This plate is the body of a 610 g eight-legged walker; one is needed. From a datum midway between the front legs, with y rearward, the legs turn about upright axes at (±41, 0), (±45, 56), (±43, 146) and (±30, 229) mm. At each, a four-armed nylon horn lies against the underside, its arms 10 mm long on the diagonals with screw holes at 7 mm radius; a 3.2 mm screw head at its centre must be reached from above. Each horn can pass on 0.13 N m.

Two circuit boards stand 3 mm above the top, held at (-32, 58.5), (8, 40), (-6, 92), (±35, 166), (±24, 185) and (±14, 231). A cable saddle needs two M3 screws 18 mm apart at y = 246, and a cable tie holds two leads to the edge near (38, 100). Servo leads rise past the edges between the legs. Students alter it with hand tools in a dry room.

Plywood suits hand tools and holds small screws near an edge in both directions. I rout it, with all drilling and countersinking in the same set-up, so the eight axes stay true to each other.

Thickness is 7 mm. The board screws need blind pilots, 1.6 mm across and 6 deep, which leave 1 mm of wood below.

Each leg gets a lobe whose edge is 11 mm outside its axis, enough to back the horn. Notches between the lobes give the leads their way up. Four countersunk holes per horn keep the heads flush with the top. At 0.13 N m each screw takes 0.13/(4 x 0.007) = 4.6 N. A 3.6 mm hole at each axis passes the centre screw and its driver.

The narrow tail carries the saddle on two 3.2 mm through holes. A third such hole, 6 mm in from the edge near (38, 100), takes the tie.

CAD program (FreeCAD, mm):

```python
"""Deck."""

import math

import FreeCAD as App
import Part
from FreeCAD import Vector

HORN_RADIUS = 7
FLAT_CLEAR, FLAT_SINK = 1.7, 3.6  # countersink ISO 15065
ACCESS_D = 3.6
BOARD_PILOT = 1.6
BOARD_PILOT_DEPTH = 6
CLAMP_HOLE = 3.2
DECK_THICK, DECK_NOTCH_RADIUS, DECK_CORNER_RADIUS = 7, 4, 1.5
HIPS = ((41, 0), (45, 56), (43, 146), (30, 229))
DECK_EDGE = ((52, -11), (52, 4), (33, 46), (56, 46), (56, 66), (23, 128), (54, 135), (54, 157), (27, 205), (41, 227), (41, 240))  # corners of the lobes, and between them the roots of the notches at (33, 46), (23, 128) and (27, 205)
DECK_TAIL = ((20, 240), (16, 255))  # carries the tether's clamp
PULSE_SCREWS = ((-32, 58.5), (8, 40), (-6, 92), (-35, 166), (35, 166))
GAIT_SCREWS = ((-24, 185), (24, 185), (-14, 231), (14, 231))
CLAMP_Y = 246
CLAMP_PITCH = 18
CLAMP_SCREWS = [(side * CLAMP_PITCH / 2, CLAMP_Y) for side in (-1, 1)]
TIE_ALONG = 0.55
TIE_INSET = 6
POSE = {
    "R1": (1, 0, -44, None, -87), "R2": (1, 1, 10, None, -68), "R3": (1, 2, 2, 71, -36), "R4": (1, 3, -13, None, -45),
    "L1": (-1, 0, -8, None, -76), "L2": (-1, 1, 16, None, -43), "L3": (-1, 2, 0, 97, -38), "L4": (-1, 3, -15, None, -36),
}


def horn_holes(arms):
    """Where the screws meet a horn: a straight one lies along x, a cross stands on its diagonals."""
    start = 45 if arms == 4 else 0
    angles = [math.radians(start + i * 360 / arms) for i in range(arms)]
    return [(HORN_RADIUS * math.cos(a), HORN_RADIUS * math.sin(a)) for a in angles]


def flat_screw_places(hubs, arms):
    return [(x + dx, y + dy) for x, y in hubs for dx, dy in horn_holes(arms)]


DECK_HUBS = [(side * HIPS[pair][0], HIPS[pair][1]) for side, pair, *_ in POSE.values()]
DECK_FLATS = flat_screw_places(DECK_HUBS, 4)
TIE_START = Vector(*DECK_EDGE[4], 0)
TIE_EDGE = Vector(*DECK_EDGE[5], 0) - TIE_START
TIE_INWARD = Vector(-TIE_EDGE.y, TIE_EDGE.x, 0).normalize()
TIE_PLACE = TIE_START + TIE_EDGE * TIE_ALONG + TIE_INWARD * TIE_INSET
TIE_HOLE = (TIE_PLACE.x, TIE_PLACE.y)


def deck_outline():
    right = DECK_EDGE + DECK_TAIL
    points = [Vector(x, y, 0) for x, y in right]
    points += [Vector(-x, y, 0) for x, y in reversed(right)]
    waist = DECK_EDGE[2][0]

    arcs = []
    for i, corner in enumerate(points):
        radius = DECK_NOTCH_RADIUS if abs(corner.x) <= waist else DECK_CORNER_RADIUS
        back = (points[i - 1] - corner).normalize()
        ahead = (points[(i + 1) % len(points)] - corner).normalize()
        half = back.getAngle(ahead) / 2
        reach = radius / math.tan(half)
        middle = (back + ahead).normalize() * (radius / math.sin(half) - radius)
        arcs.append((corner + back * reach, corner + middle, corner + ahead * reach))

    edges = []
    for i, (start, middle, end) in enumerate(arcs):
        edges.append(Part.Arc(start, middle, end).toShape())
        edges.append(Part.LineSegment(end, arcs[(i + 1) % len(arcs)][0]).toShape())
    return Part.Face(Part.Wire(edges))


def hole(place, diameter, depth=DECK_THICK, top=0):
    return Part.makeCylinder(diameter / 2, depth, Vector(*place, top), Vector(0, 0, -1))


def countersink(place, depth):
    return Part.makeCone(FLAT_SINK / 2, FLAT_CLEAR / 2, depth, Vector(*place, 0), Vector(0, 0, -1))


outline = deck_outline()
deck = outline.extrude(Vector(0, 0, -DECK_THICK))

sink_depth = (FLAT_SINK - FLAT_CLEAR) / 2  # 90 degrees
holes = [hole(p, ACCESS_D) for p in DECK_HUBS]
for p in DECK_FLATS:
    holes.append(countersink(p, sink_depth))
    holes.append(hole(p, FLAT_CLEAR, top=-sink_depth))
holes += [hole(p, BOARD_PILOT, BOARD_PILOT_DEPTH) for p in PULSE_SCREWS + GAIT_SCREWS]
holes += [hole(p, CLAMP_HOLE) for p in CLAMP_SCREWS + [TIE_HOLE]]

result = deck.cut(holes)
Part.show(result)
```
